A drone's satellite receiver and compass come in one round puck, 56 mm across, 33 g, with a flat underside. It stands on top of an upright 4 mm rod, and is stuck down with foam tape. A piece is needed between rod and puck, 120 a year. The rod's end may come level with the puck's underside but not above it. A 5 g landing loads the joint with 1.6 N, and the compass must not be disturbed by magnetic metal close by.

A 4 mm rod end is far too small to tape a puck to, so the piece widens the rod's end into a seat. It is turned from 6061-T6, which isn't magnetic, then tumbled and anodised.

The seat is 16 mm across. Less the hole, it gives the tape π/4 x (16² - 4.1²) = 188 mm², ample for 1.6 N. Its rim is 2 mm thick.

From there the piece tapers to 7 mm across at the bottom, which leaves a wall of about 1.5 mm round the rod. It is 9 mm long, more than twice the rod's diameter, so the adhesive keeps it square. The 4.1 mm bore leaves a bond line of 0.05 mm all round. It runs right through, so the assembler can bring the rod's end flush with the seat before the glue sets.

The model, in FreeCAD:

```python
"""Puck cup."""

import FreeCAD as App
import Part
from FreeCAD import Vector

BOND = 0.1  # play of a bonded seat, on the diameter
MAST_D = 4
PUCK_CUP_D = 16
PUCK_CUP_H = 9


def half_section(*points):
    """The face of a turned piece, from (radius, z) points."""
    corners = [Vector(r, 0, z) for r, z in points]
    return Part.Face(Part.makePolygon(corners + corners[:1]))


cup = half_section(
    ((MAST_D + BOND) / 2, 0),
    (PUCK_CUP_D / 2, 0),
    (PUCK_CUP_D / 2, -2),
    (MAST_D / 2 + 1.5, -PUCK_CUP_H),
    ((MAST_D + BOND) / 2, -PUCK_CUP_H),
).revolve(Vector(0, 0, 0), Vector(0, 0, 1), 360)

result = cup
Part.show(result)
```
